- The last segment of a robot's finger. It touches what the hand holds.
- Datum: its joint's pivot; x to the tip, +z to the palm's side.
- It hangs in the fork of the segment before it: 10.4 mm between the cheeks, open to 12 mm behind the pivot, outside Ø18.5, cheeks rounded to 8.75 mm about the pivot. A Ø3 pin is fixed in the cheeks.
- A flat link, 3 mm thick with Ø5.6 eyes for Ø3 pins, bends it. It pushes 6 mm from the pivot, at (−4.2, −4.2).
- Motion: 0 to 62° toward the palm.
- Load: up to about 20 N on the pad, and knocks.
- It should end 30 to 40 mm beyond the pivot.
- 60 a year.

A link that pushes only 6 mm from the pivot multiplies the load: 20 N on the pad at 30 mm gives at least 20 × 30 / 6 = 100 N in the link. Small pins in thin walls have to take that and survive knocks, so I choose 7075-T6. A fingertip is nearly a body of revolution; it is turned from bar, then its joint end is milled on four sides and the pin holes are reamed in a jig.

It starts at Ø18.5, flush with its neighbour, and tapers to a rounded end 35 mm out. The joint end is a tongue 10 mm wide, 0.2 mm clear of each cheek. A slot of 3.4 mm splits it for the link and leaves two walls of 3.3 mm.

The pivot hole is Ø3.03 and turns on its pin. The link's pin is pressed into Ø2.98. Where tongue meets body, the shoulder is hollowed to 9.25 mm about the pivot, which leaves half a millimetre round the cheeks. A sloping flat on the back forms a nail.

The model, in CadQuery:

```python
"""Fingertip."""

from math import cos, radians, sin

import cadquery as cq


def polar(radius, angle):
    return radius * cos(radians(angle)), radius * sin(radians(angle))


def outline_of(corners):
    """A sketch of corners (u, v) or (u, v, radius)."""
    points = [c[:2] for c in corners]
    sketch = cq.Sketch().polygon([*points, points[0]])
    for corner in corners:
        if len(corner) > 2:
            nearest = cq.selectors.NearestToPointSelector((*corner[:2], 0))
            sketch = sketch.reset().vertices(nearest).fillet(corner[2])
    return sketch.reset()


length = 35
inner = 18.5  # diameter at the end that is nearer the palm
outer = 14
TONGUE = 10
LINK_SLOT = 3.4
SLOT_R = 1.6
LEVER_SLOT = 8.5
FINGER_PIN, PIN_PLAY, PIN_GRIP = 3, 0.03, 0.02
LEVER = polar(6, -135)  # where the link pushes to bend the phalanx
SIDE_VIEW = "XZ"

tip_profile = outline_of([
    (length, 0),
    (length, outer / 2, outer / 2),
    (length - inner, inner / 2, 4 * inner),
    (-12, inner / 2),
    (-12, 0),
])

# What is left of the phalanx, seen from the side: its joint end is an eye and a lever.
tongue_outline = outline_of([
    (90, 40),
    (inner / 2, 40),
    (inner / 2, 1, SLOT_R),
    (3.7, 1, SLOT_R),
    (2.1, 3.7, 3.5),
    (-1.5, 3.7, 3.5),
    (-10.3, -5.1, 2),
    (-6, -9.5, 4),
    (24, -17),
    (90, -17),
])

# The room for the fork's cheek.
tongue_flank = outline_of([
    (inner / 2, 20),
    (-20, 20),
    (-20, -inner / 2),
    (inner / 2, -inner / 2, inner / 2),
])

start = length - 0.9 * inner
nail_outline = outline_of([
    (start, -20),
    (length + 3, -20),
    (length + 3, -0.28 * outer),
    (start, 0.8 - inner / 2, SLOT_R),
])

tip = cq.Workplane(SIDE_VIEW).placeSketch(tip_profile).revolve(360, (0, 0, 0), (1, 0, 0))

# tongue
tip = tip.intersect(cq.Workplane(SIDE_VIEW).placeSketch(tongue_outline).extrude(15, both=True))
for side in (1, -1):
    tip = tip.cut(
        cq.Workplane(SIDE_VIEW, origin=(0, -side * TONGUE / 2, 0))
        .placeSketch(tongue_flank)
        .extrude(side * 10)
    )
slit = (
    cq.Workplane("XY")
    .box(LEVER_SLOT + 20, LINK_SLOT, 40)
    .edges("|Z")
    .fillet(SLOT_R)
    .translate(((LEVER_SLOT - 20) / 2, 0, 0))
)
tip = tip.cut(slit)
for place, diameter in (((0, 0), FINGER_PIN + PIN_PLAY), (LEVER, FINGER_PIN - PIN_GRIP)):
    tip = tip.cut(cq.Workplane(SIDE_VIEW).moveTo(*place).circle(diameter / 2).extrude(15, both=True))

# nail
tip = tip.cut(cq.Workplane(SIDE_VIEW).placeSketch(nail_outline).extrude(15, both=True))

result = tip
```
